The lid closes the dry housing of a pool robot and carries two turbines. It must bear 0.3 bar from outside, at 3 m depth, without leaking.

From the centre of the housing's rim: the rim is 338 × 200 mm outside, 9 mm thick, with corners of 21 mm and an O-ring in its top. Eighteen 3.5 mm screws stand outside it, at y ±103.5 (x ±30, ±90, ±150) and at x ±172.5 (y 0, ±60). The turbine cans stand at x ±93 on 84 mm flanges, each with a face seal of about 60 mm, four 3.5 mm screws on a 74 mm circle at 45°, and a lead through a 7 mm grommet at x ±111. Four M12 × 1.5 fittings with 16 mm sealing washers go at x ±120, y ±69. Between the cans lie four foam floats, 92 × 196 × 6 mm, with 10 mm holes at (22, 50) and (−22, −50); no air may stay under them. Inside, 7 mm below the rim is free, and 9.5 mm round the cans' screws. 2,000 a year.

Pressure and the many openings call for a ribbed plate in glass-filled polypropylene, moulded in a two-plate tool. The four ports are drilled and tapped afterwards, so the tool needs no unscrewing cores.

The plate is 4 mm thick. Two beams 24 mm deep run from wall to wall past each can, 1 mm clear of its flange. An inner beam carries 0.03 N/mm² over a 93 mm strip and a 182 mm span, about 20 MPa at its top edge. Long ribs 10 mm high cross them.

The floats lie between the inner beams on two ribs 16 mm high. These stand 6 mm over the long ribs, so air escapes beneath. Two posts pass through the slices for screws, cored from both ends with a web between that keeps water out. The can screws also enter blind bosses.

A 3 mm lip under the plate centres it in the housing with 0.3 mm of room. Bosses 5 mm deep give the M12 threads 9 mm of length.

CAD program (CadQuery, mm):

```python
"""Housing lid. The top of the housing's rim lies at z = 204, with its centre at x = y = 0."""

from math import cos, radians, sin, tan
import cadquery as cq

WALL, DRAFT = 3, 0.6
PILOT = {2.9: 2.3, 3.5: 2.8, 4.2: 3.3, 4.8: 3.8}  # cored holes for thread-forming screws
CLEAR = {2.9: 3.2, 3.5: 3.9, 4: 4.5, 4.2: 4.6, 4.8: 5.3, 5: 5.5}
STACK_X = 93
BOX_X = 164
BOX_Y = 95
BOX_R = 16
BOX_WALL = 4
BOX_TOP = 204
BOX_FLANGE = 13.5
LID_TOP = BOX_TOP + BOX_WALL
LID_SCREWS = [(x, y * (BOX_Y + 8.5)) for x in range(-150, 151, 60) for y in (-1, 1)] + [(x * (BOX_X + 8.5), y) for x in (-1, 1) for y in (-60, 0, 60)]
PORT_AT, PORT_D = (120, 69), 12  # four M12 x 1.5 ports
LID_PORTS = {name: (u * PORT_AT[0], v * PORT_AT[1]) for name, u, v in (("coil", 1, 1), ("button", -1, 1), ("sensor", -1, -1), ("valve", 1, -1))}
LID_RIB_X, LID_RIB_Y, LID_RIB_TOP = 22, (50, 86), LID_TOP + 10
BEAM_X, BEAM_TOP = (48.5, 137.5), LID_TOP + 24  # deep ribs from wall to wall, either side of each turbine, bear 0.3 bar
FLOAT_T = 6
FLOATS = 4
FLOAT_SEAT = LID_RIB_TOP + 6  # the floats lie on two higher ribs, so that they shut no air in between the others
FLOAT_POSTS, FLOAT_TOP = [(s * LID_RIB_X, s * LID_RIB_Y[0]) for s in (1, -1)], FLOAT_SEAT + FLOATS * FLOAT_T
FLOAT_WEB = FLOAT_TOP - 25
CAN_SCREW_R = 37
LEAD_R = 18
LEAD_D = 7


def lean(height, draft=DRAFT):
    """How far a drafted face moves over this height."""
    return abs(height) * tan(radians(draft))


def polar(radius, angle):
    return radius * cos(radians(angle)), radius * sin(radians(angle))


def turned(corners, points):
    """Round solids at these points, from the corners (radius, z) of their half section."""
    solid = cq.Workplane("XZ").polyline(corners).close().revolve(360, (0, 0, 0), (0, 1, 0)).val()
    return cq.Workplane("XY").pushPoints(points).eachpoint(lambda loc: solid.moved(loc))


def post(diameter, z0, z1, points):
    """Round posts or core pins: this diameter at z0, narrowing toward z1."""
    return turned([(0, z0), (diameter / 2, z0), (diameter / 2 - lean(z1 - z0), z1), (0, z1)], points)


def pilot(screw, z0, z1, points):
    """The cored holes for thread-forming screws that enter at z0, with their lead-in."""
    way, radius, taper = (1 if z1 > z0 else -1), PILOT[screw] / 2, lean(z1 - z0) / 2
    return turned([(0, z0), (radius + 0.5, z0), (radius + taper, z0 + 0.5 * way), (radius - taper, z1), (0, z1)], points)


def box_plan(grow=0):
    """The housing's outline at its top, or one that lies this much further out."""
    return cq.Sketch().rect(2 * (BOX_X + grow), 2 * (BOX_Y + grow)).vertices().fillet(BOX_R + grow)


CAN_SCREWS = [(s * (STACK_X + x), y) for s in (1, -1) for x, y in (polar(CAN_SCREW_R, 45 + 90 * k) for k in range(4))]
PORTS = list(LID_PORTS.values())

plate = cq.Workplane("XY", origin=(0, 0, BOX_TOP)).placeSketch(box_plan(BOX_FLANGE)).extrude(BOX_WALL, taper=DRAFT)

lip = (
    cq.Workplane("XY", origin=(0, 0, BOX_TOP))
    .workplane(invert=True)
    .placeSketch(box_plan(-BOX_WALL - 0.3))
    .extrude(3, taper=8)
    .cut(cq.Workplane("XY", origin=(0, 0, BOX_TOP - 3)).placeSketch(box_plan(-BOX_WALL - 2.6)).extrude(3, taper=DRAFT))
)  # pilots in the housing

# ribs
lid = (
    plate.union(lip)
    .copyWorkplane(cq.Workplane("XY", origin=(0, 0, LID_TOP)))
    .pushPoints([(s * LID_RIB_X, 0) for s in (1, -1)])
    .rect(WALL, 2 * (BOX_Y - 6))
    .extrude(FLOAT_SEAT - LID_TOP, taper=DRAFT)
    .pushPoints([(s * x, 0) for s in (1, -1) for x in BEAM_X])
    .rect(WALL, 2 * (BOX_Y + 2))
    .extrude(BEAM_TOP - LID_TOP, taper=DRAFT)
    .pushPoints([(0, s * y) for s in (1, -1) for y in LID_RIB_Y])
    .rect(2 * (BOX_X - 6), WALL)
    .extrude(LID_RIB_TOP - LID_TOP, taper=DRAFT)
)

# posts and their cores
lid = (
    lid.union(post(8, BOX_TOP, LID_TOP - 12.5, CAN_SCREWS))
    .cut(pilot(3.5, LID_TOP, LID_TOP - 10, CAN_SCREWS))  # blind, so that no water passes
    .union(post(PORT_D + 7, BOX_TOP, BOX_TOP - 5, PORTS))
    .union(post(9, LID_TOP, FLOAT_TOP, FLOAT_POSTS))
    .cut(pilot(4.2, FLOAT_TOP, FLOAT_WEB + WALL, FLOAT_POSTS))
    .cut(post(4.5, BOX_TOP, FLOAT_WEB, FLOAT_POSTS))  # cored from both sides, with a web that keeps the water out
)

# through holes
result = (
    lid.copyWorkplane(cq.Workplane("XY", origin=(0, 0, LID_TOP)))
    .pushPoints([(s * (STACK_X + LEAD_R), 0) for s in (1, -1)])
    .hole(LEAD_D)
    .pushPoints(LID_SCREWS)
    .hole(CLEAR[3.5])
    .pushPoints(PORTS)
    .hole(PORT_D)
)
```
